A robot vacuum's dirt bin needs a fixed cover over its rear half. It frames the release button and shows in the robot's top. Datum: robot centre on the floor; y forward, z up.

- Bin rim: z 70.7; sides at x ±80.6, and at ±112.4 behind y −100.9; rear outline radius 167.8 about y 14. Towers at (±62, −122) seat the cover at z 62, in round sockets 6.7 mm wide and 1.5 mm deep; 2.9 mm screws come from below.
- Shell above: z 74, with a notch open to the rear: radius 19.6 about (0, −130.5), flaring 7° a side and rounded out by 7.7 mm at its rear corners. The shell is dished to z 81 there; its bevel falls from z 82 at y −145 to z 76.3 at the rear face, y −154.
- Button: 27 mm, at (0, −130.5), on a lever hinged at y −81.5, z 68.5. Its hook, 10 mm wide, rises at y −109 to −101. Its stop, 16 mm wide, presses up there with 7 N.
- Lid: 2.4 mm thick, 155.6 mm wide at its hinge; 3 mm pegs out to x ±80.4 at y −74, z 70.7; must stop at 110°.
- Partition gap at y −76 to −79: 44.2 mm wide at z 28, 45.1 at the rim; close it above z 28, the top of the fan's deck.

Make 50,000 a year.

The part has to close four things at once, so its shape follows them. A 3 mm plate lies on the bin's rim, which leaves 0.3 mm under the shell when the bin slides. From it a hollow tongue with 2 mm walls rises to z 81 and fills the shell's notch.

The button's hole is 27.9 mm, since a button on a lever tilts as it sinks. The hook passes through an 11 mm slot. The lever's stop is wider than that slot and rests under the plate at both sides of it.

The front edge is bevelled by 20°, so the lid lies flat against it at 110°. Grooves in the underside close over the lid's pegs. A curtain hangs down to z 28.1 and fills the gap in the partition, so that the fan draws its air through the filter and not from behind. It is no tight seal: 0.1 mm stays open under it and 0.12 mm at each side, about 15 mm² in all, which costs a little suction.

Two bosses reach down to the towers and take the screws, so none show. ABS, injection moulded, matches the bin in shrinkage and gives a good visible face.

The part in build123d (millimetres):

```python
"""Bin top."""

import math
from build123d import *

DRAFT, TALL_DRAFT = 1, 0.6  # degrees; the second on tall ribs and towers
SKIN, WALL, THIN_WALL = 3, 2.5, 2
FAR = 170  # beyond the outline
SIDES = (1, -1)  # right, left
TAIL_R, TAIL_Y = 168, 14  # the flatter arc of the rear
LATCH_Y = -130.5
LATCH_D = 27
TONGUE_R = 19.3
TONGUE_FLARE = 7
TONGUE_TOP = 81
FLOOR = 13.5
PILOT = 2.3
BOSS = 6.4
BIN_Z, BIN_TOP, BIN_WALL = FLOOR + 0.2, 70.7, WALL
BIN_FRONT, BIN_SHOULDER, BIN_X, BIN_WING_X = -40, -101.5, 80, 111.8
BIN_TOWERS, BIN_TOWER_TOP = [(62, -122)], 62
PARTITION_Y = -76
SUMP_R = 22
HINGE_Y = -74
PEG_D = 3
LID_T = 2.4
LID_OPEN = 110
FAN_DECK = 26
LATCH_PIVOT_Y = -81.5
LATCH_PIVOT_Z = 68.5
HOOK_R = 27.7
HOOK_FRONT = -101
CUT, KEEP = Mode.SUBTRACT, Mode.INTERSECT


def tan(degrees):
    return math.tan(math.radians(degrees))


def polar(r, degrees):
    return r * math.cos(math.radians(degrees)), r * math.sin(math.radians(degrees))


def paired(points):
    """The points of the right side, then those of the left."""
    return [(s * x, y) for s in SIDES for x, y in points]


def flat(points, r=0):
    """A polygon with rounded corners."""
    with BuildSketch() as plan:
        Polygon(*points, align=None)
        if r:
            fillet(plan.vertices(), r)
    return plan.sketch


def rise(sketch, z0, z1, angle=DRAFT, mode=Mode.ADD, both=False, blends=(0, 0)):
    """Extrudes a sketch from z0 to z1, narrowing by the draft angle; both: on the left side too; blends: radii of its edges at z0 and at z1."""
    with BuildPart() as feature:
        extrude(sketch.moved(Location((0, 0, z0))), z1 - z0, dir=(0, 0, 1))
        if angle:
            draft([f for f in feature.faces() if abs(f.normal_at().Z) < 0.5], Plane((0, 0, z0), z_dir=(0, 0, z1 - z0)), angle)
        for z, r in zip((z0, z1), blends):
            if r:
                fillet(feature.edges().filter_by_position(Axis.Z, z - 0.01, z + 0.01), r)
        if both:
            mirror(about=Plane.YZ)
    add(feature.part, mode=mode)


def block(x0, x1, y0, y1, z0, z1, r=0, angle=DRAFT, mode=Mode.ADD, both=False, blends=(0, 0)):
    """A drafted pad or pocket."""
    rise(flat([(x0, y0), (x1, y0), (x1, y1), (x0, y1)], r), z0, z1, angle, mode, both, blends)


def turned(profile, mode=Mode.ADD, at=((0, 0),)):
    """Revolves a profile of (radius, z), or (radius, z, blend), at each place."""
    with BuildPart() as feature:
        with BuildSketch(Plane.XZ) as section:
            Polygon(*[p[:2] for p in profile], align=None)
            for r, z, blend in [p for p in profile if any(p[2:])]:
                fillet(section.vertices().sort_by_distance((r, z, 0))[0], blend)
        revolve()
    with Locations(*at):
        add(feature.part, mode=mode)


def post(at, d, z0, z1, angle=DRAFT, mode=Mode.ADD, blend=0):
    """Round bosses that have diameter d at their tip z1."""
    turned([(0, z0), (d / 2 + abs(z1 - z0) * tan(angle), z0), (d / 2, z1, blend), (0, z1)], mode, at)


def bore(at, d, z0, z1, lead=0.0):
    """Holes from the mouth z0 to z1, with a lead-in."""
    mouth = [(d / 2 + lead, z0), (d / 2, z0 + math.copysign(lead, z1 - z0))] if lead else [(d / 2, z0)]
    turned([(0, z0), *mouth, (d / 2, z1), (0, z1)], CUT, at)


def pilot(at, d, z0, z1):
    """Cored holes for thread-forming screws, from the mouth z0 to z1."""
    r, way = d / 2 + 0.03, math.copysign(1, z1 - z0)
    turned([(0, z0), (r + 0.3, z0), (r, z0 + 0.3 * way), (r - abs(z1 - z0) * tan(TALL_DRAFT), z1), (0, z1)], CUT, at)


def cross_bar(x0, x1, y, z, d, mode=Mode.ADD, both=False):
    """A cylinder along x."""
    with Locations(*[(s * (x0 + x1) / 2, y, z) for s in SIDES[:1 + both]]):
        Cylinder(d / 2, abs(x1 - x0), rotation=(0, 90, 0), mode=mode)


def side_view(points, x0, x1, mode=Mode.ADD):
    """Extrudes a profile of (y, z) from x0 to x1."""
    with BuildPart() as feature:
        with BuildSketch(Plane.YZ.offset(x0)):
            Polygon(*points, align=None)
        extrude(amount=x1 - x0, dir=(1, 0, 0))
    add(feature.part, mode=mode)


def hook_face(z):
    """y of the face of the bin's hook; it is an arc about the button's pivot, so that the load neither opens nor jams it."""
    return LATCH_PIVOT_Y - math.sqrt(HOOK_R ** 2 - (z - LATCH_PIVOT_Z) ** 2)


def tongue(grow, flared=True):
    """Plan of the bin's tongue."""
    r, foot = TONGUE_R + grow, -152.6 + grow
    x, y = polar(r, TONGUE_FLARE)
    end = foot if flared else -FAR
    wide = x + (LATCH_Y + y - end) * tan(TONGUE_FLARE)
    with BuildSketch() as plan:
        with BuildLine():
            ThreePointArc((x, LATCH_Y + y), (0, LATCH_Y + r), (-x, LATCH_Y + y))
            base = [(-40, foot), (-40, -FAR), (40, -FAR), (40, foot)] if flared else []
            Polyline((-x, LATCH_Y + y), (-wide, end), *base, (wide, end), (x, LATCH_Y + y))
        make_face()
        if flared:
            fillet([v for v in plan.vertices() if abs(v.Y - foot) < 0.01 and abs(v.X) < 30], 8 - grow)
    return plan.sketch


def bin_plan(inset, front=BIN_FRONT):
    right = [(BIN_WING_X - inset, -FAR), (BIN_WING_X - inset, BIN_SHOULDER - inset), (BIN_X - inset, BIN_SHOULDER - inset), (BIN_X - inset, front - inset)]
    with BuildSketch() as plan:
        Polygon(*right, *[(-x, y) for x, y in right[::-1]], align=None)
        with Locations((0, TAIL_Y)):
            Circle(TAIL_R - 0.8 - inset, mode=KEEP)
    return plan.sketch


BIN_LEAN = (BIN_TOP - BIN_Z) * tan(TALL_DRAFT)


def tongue_body(inset, z0):
    top = TONGUE_TOP - inset
    with BuildPart() as body:
        rise(tongue(-0.1 - inset, not inset), z0, top + 1)
        turned([(0, z0), (TAIL_R - 0.2 - inset, z0), (TAIL_R - 0.4 - inset, top + 1), (0, top + 1)], KEEP, [(0, TAIL_Y)])
        turned([(0, z0 - 1), (164, z0 - 1), (164, top - 9), (144, top), (0, top)], KEEP)
    return body.part


top, latch, knuckle = BIN_TOP + SKIN, [(0, LATCH_Y)], BIN_X - BIN_WALL + BIN_LEAN
with BuildPart() as cover:
    rise(bin_plan(-BIN_LEAN, HINGE_Y + 3), BIN_TOP, top)
    edge = HINGE_Y - LID_T - 0.2  # bevelled; it stops the open lid
    side_view([(edge, BIN_TOP), (0, BIN_TOP), (0, top), (edge - SKIN * tan(LID_OPEN - 90), top)], -knuckle, knuckle, CUT)
    add(tongue_body(0, BIN_TOP + 0.5))
    add(tongue_body(THIN_WALL, BIN_TOP - 2), mode=CUT)
    bore(latch, LATCH_D + 0.9, BIN_TOP, TONGUE_TOP + 1)
    block(-5.5, 5.5, hook_face(BIN_TOP) - 0.4, HOOK_FRONT + 0.4, BIN_TOP, top, angle=0, mode=CUT)
    block(-SUMP_R - 0.45, SUMP_R + 0.45, PARTITION_Y - 2.9, edge, BIN_TOP,
          FAN_DECK + THIN_WALL + 0.1, angle=TALL_DRAFT)  # closes the partition over the fan's deck
    post(paired(BIN_TOWERS), BOSS, BIN_TOP, BIN_TOWER_TOP)
    pilot(paired(BIN_TOWERS), PILOT, BIN_TOWER_TOP, BIN_TOP)
    cross_bar(-FAR, FAR, HINGE_Y, BIN_TOP, PEG_D + 0.3, CUT)

result = cover.part
```
